- Gives a rotary handle its bearing in a thin cover and spreads the handle's load.
- Datum: the handle's axis. The 10 mm pivot pin passes an 11 mm hole in the cover, which is 1.5 mm steel.
- The plate lies inside the cover; the handle's stack leaves 3 mm for it.
- Two 9 mm spacers turn with the handle, at 15 mm radius, 26 degrees to each side of straight above and below.
- Neighbours inside: a tab 47 mm to the left, a 15 mm stop bush centred 66.5 mm below.
- Load: someone drags on the handle with 200 N, 33 mm in front of the plate. If the switch is jammed, the pin then presses with about 390 N and tilts with about 12 N·m.
- Painted with the cover. 3,000 a year.

Tilting is the harder load: 12 N·m on 1.5 mm sheet would flex the cover round the pin. A 3 mm plate welded behind it brings the steel there to 4.5 mm and carries the moment outward.

I make it 80 x 100 mm, with 6 mm corners. That is as broad as the neighbours sensibly allow: 7 mm short of the tab and 9 mm short of the bush. It is a flat laser-cut blank of S355, spot-welded to the cover.

Its hole is 10.2 mm against the cover's 11 mm, so only the plate bears on the pin: 390 / (10 x 3) = 13 MPa.

Two curved slots, 10 mm wide, let the spacers swing with 0.5 mm at each side. They run 2 degrees beyond the swing at each end, so the spacers never act as stops. Between hole and slots 4.9 mm of steel remains.

CAD program (FreeCAD, mm):

```python
"""Pivot plate. The handle's bearing, which spreads its load into the cover"""

import math

import FreeCAD as App
import Part
from FreeCAD import Vector

THROW = 26
PIVOT_D = 10
SCREW_AT = 15
PLAY = 0.2
SPACER_D = 9
DOUBLER, DOUBLER_T = (80, 100), 3


def polar(radius, angle):
    a = math.radians(angle)
    return Vector(radius * math.cos(a), radius * math.sin(a), 0)


def arc_slot(radius, start, end, width):
    """A face along an arc about the origin, with round ends."""
    r = width / 2
    inner, outer = radius - r, radius + r
    middle = (start + end) / 2
    start_tip = polar(radius, start) + polar(r, start - 90)
    end_tip = polar(radius, end) + polar(r, end + 90)
    arcs = [
        Part.Arc(polar(outer, start), polar(outer, middle), polar(outer, end)),
        Part.Arc(polar(outer, end), end_tip, polar(inner, end)),
        Part.Arc(polar(inner, end), polar(inner, middle), polar(inner, start)),
        Part.Arc(polar(inner, start), start_tip, polar(outer, start)),
    ]
    return Part.Face(Part.Wire([arc.toShape() for arc in arcs]))


def pivot_holes(play):
    """For the handle's pin and the swing of its two spacers."""
    holes = [Part.Face(Part.Wire([Part.makeCircle((PIVOT_D + play) / 2)]))]
    for angle in (90, 270):
        holes.append(arc_slot(SCREW_AT, angle - THROW - 2, angle + THROW + 2, SPACER_D + 1))
    return holes


width, height = DOUBLER
plate = Part.makeBox(width, height, DOUBLER_T, Vector(-width / 2, -height / 2, 0))
corners = [e for e in plate.Edges if e.BoundBox.ZLength > DOUBLER_T / 2]
plate = plate.makeFillet(6, corners)
for hole in pivot_holes(PLAY):
    plate = plate.cut(hole.extrude(Vector(0, 0, DOUBLER_T)))

result = plate
Part.show(result)
```
